A cable chain lies in a steel trough and folds back over itself. Left of its fixed end there is no lower run, so the upper run needs something to slide on along each wall; that is your part.

Take x from the machine's middle and height from the trough's underside. The trough's inner walls are 67 mm either side of the centre line, and it begins at x = -1,980. The chain is 120 mm wide, with side plates that run from 53 to 59 mm off its centre, and it can drift until it touches a wall. Its fixed end is at x = -760. The lower run's top is at 53 mm. Links have rounded ends and arrive from the right, at up to 100 mm/s. The chain with its cables weighs about 5 kg/m. There's dust about. Make 24 a year, two to a machine.

Sliding links need a smooth ledge and an easy way onto it. Flat bar does that: S235, 20 × 3 mm, welded to the trough's wall and coated with it.

Width comes from the drift. With the chain against one wall it has moved 7 mm, and the far side plate then lies 46 to 52 mm off centre. The rail reaches in to 47 mm, so the plate still rests on it.

The rail runs from x = -1,970 to -800 and stops 40 mm short of the chain's fixed end. It sits with its underside at 53.5 mm, just above the lower run's level. The right end is bevelled, rising 3 mm over 5.2 mm, so the rounded links climb it and don't butt against a square edge. The load is small, about 57 N on both rails together.

The part in CadQuery (millimetres):

```python
"""Glide rail. x counts from the machine's middle; z = 0 is the rail's underside, 53.5 mm above the trough's,
and y = 0 is the rail's own middle, 57 mm from the trough's centre line."""

import math
import cadquery as cq

TROUGH_X = (-1980, 100, 1700)
X_CHAIN_FIXED = -760
GLIDE_W = 20
GLIDE_T = 3
GLIDE_BEVEL = 60
GLIDE_END = X_CHAIN_FIXED - 40

start, ramp = TROUGH_X[0] + 10, GLIDE_T * math.tan(math.radians(GLIDE_BEVEL))

# the links ride up its bevelled end
result = (
    cq.Workplane("XZ")
    .polyline([(start, 0), (GLIDE_END, 0), (GLIDE_END - ramp, GLIDE_T), (start, GLIDE_T)])
    .close()
    .extrude(GLIDE_W / 2, both=True)
)
```
